- Carries the battery under a drone's body.
- The pack measures 160 × 55 × 45 mm as a rule and 163 × 75 × 47 mm at most, lies lengthwise and weighs up to 1.2 kg. It goes in from the side and is held by 20 mm straps.
- Datum: the middle of the tray; x across, y along.
- Four posts, 5 mm across flats with M3 threads in their lower ends, stand on it at (±29.5, ±85) mm.
- A hard landing multiplies the pack's weight by three.
- Landing legs and their fittings limit the length to y = ±100 mm.
- Outdoor use.
- Yearly number: 3,000.

The posts fix four corners, so a flat plate of 66 × 180 mm reaches all of them with material round each 3.2 mm hole. I rout it from 1.5 mm phenolic laminate, without dies.

Three strap slots, 38 × 4 mm, lie across the tray at its middle and 81 mm fore and aft. The outer two are just at the ends of a 160 mm pack, so a strap can run lengthwise round it. The longest pack, 163 mm, leaves 1.5 mm of each outer slot open, room for a thin strap only. Between the slots, diamonds and triangles leave a light truss, and the long edges step in by 3 mm.

Spread evenly, 12 N over the 170 mm between posts gives 255 N mm. The windows next to the middle slot leave about 27 mm of width, or 10.1 mm³: 25 MPa. At three times the weight that is about 75 MPa, more than the 50 or so this laminate bears. The tray therefore depends on a stiff pack resting near the posts, and a landing test must prove it. Such a pack bears on its ends, 5 mm inside the posts: 18 N at each end gives 90 N mm, or about 9 MPa. For a pack that sags, the tray must be made from 2 mm sheet, which brings the 75 MPa down to about 42. A much shorter pack loads the middle harder: 36 N spread over 100 mm gives 1,080 N mm, or 60 MPa even in 2 mm sheet, so it needs 2.5 mm, at about 38 MPa.

The part in CadQuery (millimetres):

```python
"""Tray."""

import cadquery as cq

SHEET = 1.5
ROUTED_R = 0.8                          # inside corners left by the burr
M3_CLEAR = 3.2
POST_X, POST_Y = 29.5, 85
TRAY_EDGE = [(0, 88), (18, 88), (20, 90), (33, 90), (33, 62), (30, 59), (30, 18), (33, 15), (33, 0)]
TRAY_SLOT, TRAY_SLOT_PITCH = (38, 4), 81
TRAY_GUSSET = [(2, 30), (22.5, 7.5), (22.5, 30)]    # about the middle of a truss
TRAY_DIAMOND = (24, 30)
SIDES = (1, -1)


def both_halves(points):
    """A whole outline from its +X half."""
    return points + [(-x, y) for x, y in reversed(points) if x]


def flipped(points, sx=1, sy=1, dy=0):
    return [(sx * x, sy * y + dy) for x, y in points]


def routed(points, radius=ROUTED_R):
    """A polygon of sheet thickness with every corner rounded."""
    return cq.Workplane("XY").polyline(points).close().extrude(SHEET).edges("|Z").fillet(radius)


POSTS = [(sx * POST_X, sy * POST_Y) for sy in SIDES for sx in SIDES]

half = flipped(TRAY_EDGE[1:-1], sy=-1) + TRAY_EDGE[-2:0:-1]
wide, long = (size / 2 for size in TRAY_DIAMOND)

tray = routed(both_halves(half))

slot = cq.Workplane("XY").rect(*TRAY_SLOT).extrude(SHEET).edges("|Z").fillet(ROUTED_R)
for y in (-TRAY_SLOT_PITCH, 0, TRAY_SLOT_PITCH):
    tray = tray.cut(slot.translate((0, y, 0)))

for truss in (TRAY_SLOT_PITCH / 2, -TRAY_SLOT_PITCH / 2):
    tray = tray.cut(routed(flipped([(0, -long), (wide, 0), (0, long), (-wide, 0)], dy=truss)))
    for sx in SIDES:
        for sy in SIDES:
            tray = tray.cut(routed(flipped(TRAY_GUSSET, sx, sy, truss)))

tray = tray.faces(">Z").workplane(origin=(0, 0, 0)).pushPoints(POSTS).hole(M3_CLEAR)

result = tray
```
